Two 100 W servo motors lie across a robot's forearm, one facing each side, and each drives a toothed belt that must be tensioned by shifting the motor 1.5 mm either way. Design one mount to serve both. Each motor is 40 mm square with a 30 mm pilot and four M3 screws on a 46 mm circle, and its pulley begins 4.5 mm from the flange face. The forearm offers a flat seat 86 mm high and 46 mm along the belt, with a 58 mm high opening through its middle for the motor's body, and two M4 threads 74 mm apart, above and below the motor axis. Belt pull peaks at 42 N. Weight counts this far out; 800 a year.

The pulley leaves 4.5 mm, so the plate is 4 mm thick. At 42 N of belt pull, aluminium is strong enough and weighs a third of steel. The blank is laser cut from 6061, then drilled and tapped in a jig.

The outline is 85 × 42 mm. Along the belt, 42 mm plus 3 mm of adjustment stays within the 46 mm seat. Toward the top and bottom the plate narrows to the two fixing screws, which sheds metal that carries nothing.

The slots lie 37 mm above and below the motor axis, 4.5 mm wide and with 3 mm between end centres, pointing along the belt. The pilot hole is 30.3 mm, a loose fit, since the belt sets the motor's position. Four M3 threads run right through, eight turns each. The plate is symmetrical both ways, so one part suits either side of the forearm.

The part in CadQuery (millimetres):

```python
"""Wrist motor plate, drawn lying flat round the motor's axis: x runs along the belt, y along the seat's height, and z = 0 bears on the seat and the motor's flange."""

from math import acos, atan2, cos, hypot, sin
import cadquery as cq

CLEARANCE = {2.5: 2.9, 3: 3.4, 4: 4.5, 5: 5.5, 6: 6.6}


def hull(circles):
    """The outline pulled anticlockwise round the circles."""
    runs = []
    for (ua, va, ra), (ub, vb, rb) in zip(circles, circles[1:] + circles[:1]):
        du, dv = ub - ua, vb - va
        out = atan2(dv, du) - acos((ra - rb) / hypot(du, dv))
        runs.append(((ua + ra * cos(out), va + ra * sin(out)), (ub + rb * cos(out), vb + rb * sin(out))))
    outline = cq.Workplane("XY").moveTo(*runs[0][0])
    for (_, end), (after, _) in zip(runs, runs[1:] + runs[:1]):
        outline = outline.lineTo(*end).tangentArcPoint(after, relative=False)
    return outline.close()


MOTOR_100 = {"pilot": 30, "pcd": 46, "hole": 3.4}
SLOT_TRAVEL = 3
SMALL_PLATE = 4
WRIST_PLATE_SPAN = 74


def motor_plate(motor, thickness, outline, slots):
    """It slides along x on its slots to tighten the belt."""
    slot_width = max(CLEARANCE[4], 0.75 * thickness)
    return (
        hull(outline)
        .extrude(thickness)
        .faces(">Z")
        .workplane(origin=(0, 0, 0))
        .hole(motor["pilot"] + 0.3)
        .pushPoints(slots)
        .slot2D(SLOT_TRAVEL + slot_width, slot_width)
        .cutThruAll()
        .faces(">Z")
        .workplane(origin=(0, 0, 0))
        .polarArray(motor["pcd"] / 2, 45, 360, 4)
        .hole(int(motor["hole"]))
    )


end = WRIST_PLATE_SPAN / 2
side = [(3, -end, 5.5), (16, -17, 5), (16, 17, 5), (3, end, 5.5)]

result = motor_plate(MOTOR_100, SMALL_PLATE, side + [(-x, -y, r) for x, y, r in side], [(0, -end), (0, end)])
```
